In a small holding brake, a phenolic disc with a lining from 15.4 to 18.2 mm diameter is pressed with 24 N against this fixed plate, and the whole brake holds 0.18 N m. The plate lies on an aluminium bracket and centres the brake on its round pilot, 11.46 mm across and 0.6 mm high; from that centre, four M1.6 screws lie on a 21.8 mm circle at 45° to the sides, and two 0.5 mm wires run past at x = 3.6 and 4.2, y = 9.5. A cover leaves a room 20.7 mm square with 4.1 mm corner radii, and 10,000 plates are needed a year.

The lining needs a harder partner than the aluminium bracket, so I use a mild steel plate, stamped and then ground on the friction face. At 0.9 mm it is thicker than the pilot is high, so the pilot never reaches the disc.

The outline is 20.4 mm square with 4 mm corners, 0.15 mm inside the cover's room on each side. The 11.5 mm bore has 0.04 mm of play on the pilot. Since it centres the brake, it is reamed after stamping. The screws only need to pass, so their holes are 1.7 mm; at 0.18 N m the two that reach into the bracket would see about 8 N each.

The wires get an open notch, 1.8 mm wide, so that they can be laid in from the side. Its floor is at y = 8.9. The lining's edge reaches at most 8.6 there, so the friction track stays whole.

The part in CadQuery (millimetres):

```python
"""Brake plate."""

from math import cos, radians, sin
import cadquery as cq

mount_angles, tie_angles = (45, 225), (135, 315)
plate_bore = 11.5  # the brake plate is reamed, and the pilot for it turned 0.04 under
lead_u = 3.9
brake_side, brake_corner, brake_circle, brake_hole = 20.4, 4, 21.8, 1.7
plate_t = 0.9
lead_notch_w, lead_notch_from = 1.8, 8.9


def on_circle(d, angles):
    return [(d / 2 * cos(radians(a)), d / 2 * sin(radians(a))) for a in angles]


lead_notch = (
    cq.Workplane("XY")
    .center(lead_u, lead_notch_from + 2)
    .rect(lead_notch_w, 4)
    .extrude(plate_t)
    .edges("|Z")
    .fillet(0.5)
)

plate = (
    cq.Workplane("XY")
    .rect(brake_side, brake_side)
    .extrude(plate_t)
    .edges("|Z")
    .fillet(brake_corner)
    .cut(lead_notch)
    .faces(">Z")
    .workplane(origin=(0, 0, plate_t))
    .hole(plate_bore)
    .faces(">Z")
    .workplane(origin=(0, 0, plate_t))
    .pushPoints(on_circle(brake_circle, mount_angles + tie_angles))
    .hole(brake_hole)
)

result = plate
```
